At 3,000 rpm and up to 0.45 Nm, this shaft links motor, brake and reducer in a robot's wrist joint; 3,000 are made yearly. Positions run from the front bearing's front face, positive to the rear. The reducer's input lies from −14 to −5 mm, with a Ø16 bore and a flat 7.42 mm from the axis. A lip seal for Ø17 runs from −3.5 to −0.5. The bearings are 17 × 26 × 5 mm, at 0 and 20.5; their inner rings measure 19.9 mm outside. The rotor has a Ø20 bore and lies from 6 to 19. It and the reducer's input are bonded on. An aluminium hub with a Ø16 H7 bore presses against the rear bearing, must stay tight when hot, and leaves the shaft room up to 33. A Ø12 tube passes through the middle without touching.

The tube sets the bore: Ø13 mm leaves 0.5 mm all round. Outside, the diameters fall from the middle toward both ends, so every part goes on from its own side.

A Ø21.8 mm collar stops the rotor. Beside it a Ø19.4 mm shoulder meets only the rear bearing's inner ring; the collar itself would rub on the outer one. The bearing seats are ground to 17 k5, and the front one runs on under the seal's lip. The hub's seat is 16 x6, because aluminium grows more than steel when it warms.

At the front a flat 7.4 mm from the axis drives the reducer. The wall there is only 0.9 mm, yet 0.45 Nm gives under 2 MPa of shear. C45 is strong enough unhardened and grinds well, but it is too soft for the seal: the lip runs at 2.7 m/s and wants at least 45 HRC under it, and unhardened C45 stays below 30. So the front bearing seat, lip track included, is induction-hardened to 50 HRC before it is ground. The hard layer is 0.5 to 1 mm deep after grinding, in a wall of 2 mm. The shaft is turned in collets, 47 mm long.

The part in FreeCAD (millimetres):

```python
"""Wrist motor shaft. Z counts from the joint's seam to the rear; the brief's zero, the front bearing's front face, lies at Z = 38.5."""

import math

import FreeCAD as App
import Part
from FreeCAD import Vector

FLANGE_HUB = 6
STACK_ROOM = 8.5
BEARING_BORE_R = 8.5
BEARING_W = 5
JOURNAL_R = BEARING_BORE_R + 0.003  # the front seat is induction-hardened to 50 HRC before grinding, for the seal's lip
HUB_SEAT_R = 8.025
FRONT_BEARING, REAR_BEARING = 2.5, -7  # from the gear and from the casing's rear face
SHAFT_BORE_R, SHAFT_END_R, SHAFT_FLAT, ROTOR_SEAT_R = 6.5, 8, 7.4, 10
WAVE_FROM, WAVE_TO = -11.5, -2.5
SHAFT_END = 5.5

gear_length = 30
stack = 13
gear_z = FLANGE_HUB + gear_length  # rear face of the circular spline
stack_z = gear_z + STACK_ROOM
rear_z = stack_z + stack + STACK_ROOM  # rear face of the motor casing


def chamfered(profile):
    """Corners (r, z) of a turned profile; a third number chamfers that corner."""
    corners = []
    for before, here, after in zip(profile[-1:] + profile[:-1], profile, profile[1:] + profile[:1]):
        for other in (before, after) if len(here) > 2 else ():
            share = here[2] / math.dist(here[:2], other[:2])
            corners.append((here[0] + (other[0] - here[0]) * share, here[1] + (other[1] - here[1]) * share))
        if len(here) == 2:
            corners.append(here)
    return corners


def turned(profile):
    points = [Vector(r, 0, z) for r, z in chamfered(profile)]
    half_section = Part.Face(Part.makePolygon(points + points[:1]))
    return half_section.revolve(Vector(0, 0, 0), Vector(0, 0, 1), 360)


def shaft_profile():
    journal, hub = JOURNAL_R, HUB_SEAT_R
    g, k, end, seat = gear_z, rear_z, SHAFT_END_R - 0.02, ROTOR_SEAT_R - 0.02
    front, rear, stop = g + FRONT_BEARING + BEARING_W, k + REAR_BEARING, stack_z + stack
    return [(SHAFT_BORE_R, g + WAVE_FROM), (end, g + WAVE_FROM, 0.3), (end, g + WAVE_TO), (journal, g + WAVE_TO, 0.3), (journal, front), (seat, front, 0.3),
            (seat, stop), (10.9, stop), (10.9, rear - 0.5), (9.7, rear - 0.5), (9.7, rear), (journal, rear), (journal, rear + BEARING_W - 0.6),
            (hub, rear + BEARING_W - 0.1), (hub, k + SHAFT_END, 0.3), (SHAFT_BORE_R, k + SHAFT_END)]


shaft = turned(shaft_profile())
flat = Part.makeBox(2, 12, 12, Vector(SHAFT_FLAT, -6, gear_z + WAVE_TO - 12))

result = shaft.cut(flat).removeSplitter()
Part.show(result)
```
